Every moving part of a small robot's claw is mounted on this base, which is itself carried by a wrist flange. With x forward from the flange's rear face and y from the wrist's axis, the flange is a 3 mm disc with a tongue under the base that takes M3 screws at (7, ±5); a servo hangs below on four M3 posts at (20, -0.5), (30, -0.5), (20, -49.5) and (30, -49.5), and its 20 mm horn turns at the base's own level about (25, -15). A second toothed crank pivots on an M3 screw at (25, 15), in mesh with the horn's, and two guide links at (45, ±5); the fingers move at the base's own level, beyond x = 52 when closed and back to x = 34.4 at y = ±43 when wide open, the servo peaks at 1 N m, the claw and its load bend the base with 0.13 N m at the tongue, and we build 1,000 a year for indoor use.

All the interfaces are parallel axes, so a flat plate does it: 2 mm 5052 aluminium, laser cut, with no bends.

The three pivot holes set the fingers' geometry. They are reamed to 3.05 mm, since a normal 3.2 mm screw hole would add its slack to the jaws' play. The other screw holes stay at 3.2 mm.

The horn dips into the plate's thickness, so it gets a 21 mm opening with a ring of metal 3 mm wide round it. A tail runs sideways along the servo to the two far posts, with a lobe of 4.5 mm radius round each and a window between them and the ring. The front edge stops at x = 49.5, short of the closed fingers, and the tail's edge at x = 34, 0.4 mm clear of an open one.

At the tongue's screws about 17 mm of width is left: 130 N mm / (17 x 2² / 6) = 11 MPa. Two more holes, 4 and 7 mm, lie on the middle line.

The model, in CadQuery:

```python
"""Claw plate."""

import cadquery as cq

SHEET = 2
M3_HOLE = 3.2
SERVO_MID = -10
EARS = [(SERVO_MID + x, y) for x in (-24.5, 24.5) for y in (-5, 5)]
HORN_D = 20
FLANGE_T = 3
TONGUE_SCREWS = [(7, -5), (7, 5)]
CRANK_X = 25
CRANK_Y = 15
GUIDE_X = 45
GUIDE_Y = 5
PIVOT_HOLE = 3.05  # reamed close for the M3 pivot screws
LOBE_R = 4.5
CLAW_POSTS = [(CRANK_X - y, x - CRANK_Y) for x, y in EARS]


def discs(d, places):
    return cq.Workplane("XY").pushPoints(places).circle(d / 2).extrude(SHEET)


end = CLAW_POSTS[0][1] - 3
plate = (
    cq.Workplane("XY")
    .polyline([(FLANGE_T, 9), (FLANGE_T, -9), (12, -16), (16, -25), (16, end + 3), (20, end), (30, end), (34, end + 3), (34, -25), (38, -16), (49.5, -9), (49.5, 9),
               (CRANK_X, 21)])
    .close()
    .extrude(SHEET)
)
plate = plate.edges("|Z and >X").fillet(1.5)
plate = plate.edges("|Z and >Y").fillet(8)

window = (
    cq.Workplane("XY", origin=(CRANK_X, -37, 0))
    .rect(9, 16)
    .extrude(SHEET)
    .edges("|Z")
    .fillet(1.5)
)

plate = (
    plate
    .union(discs(2 * LOBE_R, CLAW_POSTS[:2]))  # a lobe round each outer post
    .union(discs(27, [(CRANK_X, -CRANK_Y)]))
    .cut(discs(HORN_D + 1, [(CRANK_X, -CRANK_Y)]))
    .cut(window)
    .cut(discs(M3_HOLE, [*TONGUE_SCREWS, *CLAW_POSTS]))
    .cut(discs(PIVOT_HOLE, [(CRANK_X, CRANK_Y), (GUIDE_X, GUIDE_Y), (GUIDE_X, -GUIDE_Y)]))
    .cut(discs(7, [(37.5, 0)]))
    .cut(discs(4, [(13.5, 0)]))
)

result = plate
```
